- Upright cross plate that ties the front of a drawing robot together and locks its wheel covers. It sits behind the main circuit board.
- Datum: paper on the centre line, seen from the front; z up.
- Side walls, 3 mm, centred 56 out, notched from above to z 58. Covers, 3 mm, centred 63.5 out, notched to z 61.
- Wheels, 81 mm across and 3 mm thick, turn between walls and covers, centred 60 out. Their axles are at z 40.5, 39.7 behind the plate's rear face.
- Deck: top at z 34, 3 mm thick, slots 5.9 long centred 46.55 out.
- Parts on the board reach back through this plane. On the robot's left: a radio module 16 x 24, centred 12.3 out at z 42.4, and a switch 4.4 x 8.6, 27.5 out at z 43. On its right: two sockets 30.5 x 2.5, centred 28 out at z 35.7 and 50.9. The board goes on after the plate.
- A child's hand presses down with 30 N at mid-width.
- Pushed on from above without tools; 3,000 a year.

One downward push has to join five pieces, so every joint opens downward: four slots of 2.91 mm over walls and covers, and two tabs into the deck. Their corners are chamfered 0.6 mm to find the slots. Laser-cut 3 mm MDF gives all this in one outline.

A window clears the board's parts, up to z 55 over the radio module and z 46.5 on the other side. The upper socket gets its own slot, 33.4 x 4.5 mm. Once the board is on, that socket stops the plate from lifting more than 1 mm, so no separate catch is needed.

The window leaves a beam 11 mm deep near the middle. Taken as simply supported where the plate stands on the deck outside its tabs, it sees 15 N x 48 mm = 720 N mm, or 720 / 60.5 = 12 MPa. The inner corner of the window's step lies at this section on the stretched edge. Rounded 3 mm, it raises the stress about 1.4 times, to 17 MPa, and clears the radio module by 0.6 mm. MDF fails near 30 MPa, and this is the place to test. A dip to 62.7 mm would leave a beam of 7.7 mm and 720 / 29.6 = 24 MPa; with a sharp corner, a rise of only a quarter there reaches 30 MPa, too weak for the hand. The top edge therefore dips only to 66 mm at the centre and rises to 69 mm towards the ends.

The model, in CadQuery:

```python
"""Front plate, drawn flat as seen from the front: x runs from the centre line to the robot's left, y is the height above the paper (the brief's z), and z runs forward from the rear face."""

from math import hypot
import cadquery as cq

T = 3  # white-faced MDF
GRIP = 0.09  # fixed slots are this much tight
SLOT = T - GRIP
SHAFT_OFFSET = 8
SHAFT_L = 10
FLAT_L = 6
WHEEL_D = 81
AXLE_Z = WHEEL_D / 2
INNER = 54.5  # centre to the inner face of a side
WHEEL_Y = INNER + SHAFT_L - FLAT_L
COVER_Y = WHEEL_Y + T + 0.5
BASE_MID = AXLE_Z - SHAFT_OFFSET
BASE_Z, BASE_TOP = BASE_MID - T / 2, BASE_MID + T / 2
SIDE_LAP_Z, COVER_LAP_Z = 58, 61  # floors of the laps with the front plate
FRONT_TAB_Y = (43.7, 49.4)
FRONT_HALF, FRONT_TOP, FRONT_DIP = 68, 69, 66
FRONT_WAVE, FRONT_CORNER_R = 54, 9  # the dip runs out at FRONT_WAVE
FRONT_PRONG_Z, FRONT_EAR_Z = 50.5, 55
WINDOW_LOW, WINDOW_HIGH, WINDOW_STEP, WINDOW_R = 46.5, 55, 1.5, 7
WINDOW_STEP_R = 3  # the step's inner corner, on the beam's stretched edge
SOCKET_SLOT = (33.4, 4.5)
MODULE_AT = (28, 43.3)
MODULE_ROWS = 15.24


def span(x0, x1, y0, y1):
    """A block of the plate's thickness between two x and two y."""
    return cq.Workplane("XY").box(x1 - x0, y1 - y0, T, centered=False).translate((x0, y0, 0))


def corners(body, *points):
    """The upright edges at the points, on both sides of the centre line."""
    return body.edges("|Z").filter(
        lambda e: any(hypot(abs(e.Center().x) - x, e.Center().y - y) < 0.01 for x, y in points)
    )


side_mid, cover_mid = INNER + T / 2, COVER_Y + T / 2
bend = (FRONT_WAVE / 2, (FRONT_TOP + FRONT_DIP) / 2)
plate = (
    cq.Workplane("XY")
    .moveTo(-side_mid, BASE_TOP)
    .lineTo(-side_mid, FRONT_PRONG_Z)
    .lineTo(-cover_mid, FRONT_PRONG_Z)
    .lineTo(-cover_mid, FRONT_EAR_Z)
    .lineTo(-FRONT_HALF, FRONT_EAR_Z)
    .lineTo(-FRONT_HALF, FRONT_TOP)
    .lineTo(-FRONT_WAVE, FRONT_TOP)
    .tangentArcPoint((-bend[0], bend[1]), relative=False)
    .threePointArc((0, FRONT_DIP), bend)
    .tangentArcPoint((FRONT_WAVE, FRONT_TOP), relative=False)
    .lineTo(FRONT_HALF, FRONT_TOP)
    .lineTo(FRONT_HALF, FRONT_EAR_Z)
    .lineTo(cover_mid, FRONT_EAR_Z)
    .lineTo(cover_mid, FRONT_PRONG_Z)
    .lineTo(side_mid, FRONT_PRONG_Z)
    .lineTo(side_mid, BASE_TOP)
    .close()
    .extrude(T)
)
plate = corners(plate, (FRONT_HALF, FRONT_TOP)).fillet(FRONT_CORNER_R)

side_lap = span(side_mid - SLOT / 2, side_mid + SLOT / 2, 0, SIDE_LAP_Z)
cover_lap = span(cover_mid - SLOT / 2, cover_mid + SLOT / 2, 0, COVER_LAP_Z)
for lap in (side_lap, cover_lap):
    plate = plate.cut(lap).cut(lap.mirror("YZ"))
tab = span(*FRONT_TAB_Y, BASE_Z, BASE_TOP)
plate = plate.union(tab).union(tab.mirror("YZ"))

# Lead-ins on the prongs and the tab
plate = corners(
    plate,
    (side_mid + SLOT / 2, FRONT_PRONG_Z),
    (cover_mid - SLOT / 2, FRONT_PRONG_Z),
    (cover_mid + SLOT / 2, FRONT_EAR_Z),
    (FRONT_TAB_Y[0], BASE_Z),
    (FRONT_TAB_Y[1], BASE_Z),
).chamfer(0.6)

# Window for the board's parts, slot for the upper of the two sockets on the robot's right
window = span(-FRONT_TAB_Y[0], FRONT_TAB_Y[0], BASE_Z, WINDOW_LOW).union(
    span(WINDOW_STEP, FRONT_TAB_Y[0], BASE_Z, WINDOW_HIGH)
)
window = corners(window, (FRONT_TAB_Y[0], WINDOW_HIGH)).fillet(WINDOW_R)
window = corners(window, (WINDOW_STEP, WINDOW_HIGH)).fillet(WINDOW_STEP_R)
socket = (
    cq.Workplane("XY")
    .center(-MODULE_AT[0], MODULE_AT[1] + MODULE_ROWS / 2)
    .rect(*SOCKET_SLOT)
    .extrude(T)
)

result = plate.cut(window).cut(socket)
```
